Top cover of the hollow handle by which a user lifts a window cleaning robot off the pane. The palm lies on it; the lifting force itself acts on the bowl below.
- Datum: fan axis x = y = 0, glass z = 0; mm.
- The bowl's rim is a teardrop: R24 about y −51 and R31.5 about y 27, joined by tangents. It lies in a plane at z 103.5 over the axis, rising 4° toward +y. The bowl's wall is 2 thick.
- Three 2.2 × 6.5 screws come from below at (0, −64) and (±17, 41). The bowl's landing faces there are at z 96.5 and 102.5; the heads bear 1.5 lower.
- Damp exhaust fills the inside; no screw may show on top.
- Nothing may stand higher than z 125.
- 60,000 a year.

With the screws coming from below, the top can stay unbroken. The cap is a 2 mm shell of ABS, injection moulded in a textured cavity and parted along the sloping rim.

From the rim it rises 1 mm almost upright, then slopes in at 30° to a crown arched across at 170 mm radius. That keeps it 5 mm high over its rim, and the handle's highest point at about z 112. The outer edges are blended, the bevel's by 5 mm, because a palm lies on them. A V-shaped panel is sunk 2.2 mm at the narrow end and runs out toward the wide one.

A lip reaches 1.5 mm down inside the bowl with 0.2 mm of play and lines up the two outlines. Three 5 mm bosses stand on the bowl's landing faces. Their pilot holes are 0.7 mm deeper than the screws reach.

The part in FreeCAD (millimetres):

```python
"""Handle cap."""

import math

import FreeCAD as App
import Part
from FreeCAD import Vector

WALL = 2  # outer mouldings
DRAFT = 1
PIN_DRAFT = 0.6  # pilot holes; the bosses take DRAFT
PLAY = 0.2  # between mouldings that go into each other
SMALL = dict(pilot=1.75, boss=5)
SMALL_SCREW = 6.5
HANDLE_SEAM_Z, HANDLE_TILT = 103.5, 4  # the seam rises toward the wide end
TAIL_Y, TAIL_R, HEAD_Y, HEAD_R = -51, 24, 27, 31.5  # the teardrop at the seam
CAP_RIM, CAP_H, CAP_BEVEL, CAP_CROWN_R = 1, 5, 30, 170
BEVEL_BLEND = 5
RIM_BLEND = 1
PANEL_BLEND = 1
PANEL_TIP_Y, PANEL_END_Y, PANEL_TIP_W, PANEL_END_W, PANEL_DEPTH = -55.5, 22, 13, 35, 2.2  # the sunk V
CAP_SCREWS = [(0, -64, 95), (-17, 41, 101), (17, 41, 101)]  # x, y, height of the head's seat


def lean(height, angle=DRAFT):
    return abs(height) * math.tan(math.radians(angle))


def peg(x, y, d, z0, z1, angle=PIN_DRAFT):
    """A round boss or hole of diameter d at z0, which narrows up to z1 (widens, if the angle is negative)."""
    return Part.makeCone(d / 2, d / 2 - lean(z1 - z0, angle), z1 - z0, Vector(x, y, z0))


def profile(place, corners):
    """A closed wire through corners (a, b) or (a, b, rounding)."""
    points = [place.multVec(Vector(c[0], c[1], 0)) for c in corners]
    stops = []
    for i, c in enumerate(corners):
        p = points[i]
        if len(c) > 2 and c[2] > 0:
            u = (points[i - 1] - p).normalize()
            v = (points[(i + 1) % len(points)] - p).normalize()
            half = u.getAngle(v) / 2
            back = c[2] / math.tan(half)
            middle = p + (u + v).normalize() * (c[2] / math.sin(half) - c[2])
            stops.append((p + u * back, middle, p + v * back))
        else:
            stops.append((p,))
    edges = []
    for i, stop in enumerate(stops):
        if len(stop) == 3:
            edges.append(Part.Arc(*stop).toShape())
        edges.append(Part.LineSegment(stop[-1], stops[(i + 1) % len(stops)][0]).toShape())
    return Part.Wire(edges)


def sharp_edges(part, where):
    """The edges of a part at which its faces meet at an angle, and whose middle lies where asked."""
    found = []
    faces = part.Faces
    for edge in part.Edges:
        middle = edge.valueAt(edge.getParameterByLength(edge.Length / 2))
        if where(middle):
            normals = [
                face.normalAt(*face.Surface.parameter(middle))
                for face in faces
                if any(edge.isSame(e) for e in face.Edges)
            ]
            if len(normals) == 2 and normals[0].cross(normals[1]).Length > math.sin(math.radians(5)):
                found.append(edge)
    return found


def shift(x, y, z):
    return App.Placement(Vector(x, y, z), App.Rotation())


def tilt(angle):
    return App.Placement(Vector(0, 0, 0), App.Rotation(Vector(1, 0, 0), angle))


HANDLE_SEAM = shift(0, 0, HANDLE_SEAM_Z) * tilt(HANDLE_TILT)


def teardrop(place, tail_r, head_r):
    a = math.asin((head_r - tail_r) / (HEAD_Y - TAIL_Y))
    at = lambda x, y: place.multVec(Vector(x, y, 0))
    tail = lambda s: at(s * tail_r * math.cos(a), TAIL_Y - tail_r * math.sin(a))
    head = lambda s: at(s * head_r * math.cos(a), HEAD_Y - head_r * math.sin(a))
    return Part.Wire([
        Part.LineSegment(tail(1), head(1)).toShape(),
        Part.Arc(head(1), at(0, HEAD_Y + head_r), head(-1)).toShape(),
        Part.LineSegment(head(-1), tail(-1)).toShape(),
        Part.Arc(tail(-1), at(0, TAIL_Y - tail_r), tail(1)).toShape(),
    ])


def tear_loft(*levels):
    """A solid through teardrops, each given by its plane and its inset from the seam's outline."""
    return Part.makeLoft([teardrop(place, TAIL_R - inset, HEAD_R - inset) for place, inset in levels], True, True)


def over_seam(z):
    return shift(0, 0, z) * HANDLE_SEAM


def cap_crown(t, sunk=False):
    """All that lies more than t under the cap's arched top, or under the floor of its sunk V."""
    dip = math.degrees(math.atan2(PANEL_DEPTH, PANEL_END_Y - PANEL_TIP_Y)) if sunk else 0
    place = HANDLE_SEAM * shift(0, PANEL_END_Y, CAP_H) * tilt(dip) * shift(0, 0, -CAP_CROWN_R) * tilt(90)
    crown = Part.makeCylinder(CAP_CROWN_R - t, 8 * HEAD_R, Vector(0, 0, -4 * HEAD_R))
    return crown.transformed(place.toMatrix())


def cap_body(t=0):
    """The handle's cap as a solid, or what lies deeper than t inside it."""
    run = 1 / math.tan(math.radians(CAP_BEVEL))
    to_seam = HANDLE_SEAM.inverse()
    height = lambda p: to_seam.multVec(p).z

    outlines = []
    for z in (-3, CAP_H + 1):  # its walls lean about 33 degrees from upright
        grow = (z - CAP_H + 0.2) * (0.6 if z < 0 else 1) + 1.2 * t
        tip, end = PANEL_TIP_W / 2 + grow, PANEL_END_W / 2 + 1 + grow
        outlines.append(profile(HANDLE_SEAM * shift(0, 0, z), [
            (-tip, PANEL_TIP_Y - grow, 1.5),
            (tip, PANEL_TIP_Y - grow, 1.5),
            (end, PANEL_END_Y + 7),
            (-end, PANEL_END_Y + 7),
        ]))
    panel = Part.makeLoft(outlines, True, True).cut(cap_crown(t, sunk=True))

    if t:
        body = tear_loft(
            (over_seam(-WALL), 1.9 * t - 0.3),
            (over_seam(CAP_RIM), 1.9 * t + 0.2),
            (over_seam(CAP_H + 1), 1.9 * t + 0.2 + run * CAP_H),
        )
    else:
        body = tear_loft((HANDLE_SEAM, 0), (over_seam(CAP_RIM), 0.2), (over_seam(CAP_H + 1), 0.2 + run * CAP_H))
    body = body.common(cap_crown(t))
    if t == 0:
        body = body.makeFillet(BEVEL_BLEND, sharp_edges(body, lambda p: height(p) > CAP_RIM + 0.5))
        body = body.makeFillet(RIM_BLEND, sharp_edges(body, lambda p: height(p) > CAP_RIM / 2))
    body = body.cut(panel)
    if t == 0:
        rim = sharp_edges(body, lambda p: height(p) > CAP_H - p.x**2 / (2 * CAP_CROWN_R) - 0.1)
        body = body.makeFillet(PANEL_BLEND, rim)
    return body


cap = cap_body()
cap = cap.fuse(tear_loft((over_seam(-1.5), WALL + 0.45), (HANDLE_SEAM, WALL + PLAY)))  # lip inside the bowl
cap = cap.cut(cap_body(WALL))
for x, y, z in CAP_SCREWS:
    cap = cap.fuse(peg(x, y, SMALL["boss"], z + 1.5, z + 8.2, -DRAFT))  # ends within the top wall
for x, y, z in CAP_SCREWS:
    cap = cap.cut(peg(x, y, SMALL["pilot"] + 0.05, z + 1.5, z + SMALL_SCREW + 0.7))

result = cap
Part.show(result)
```
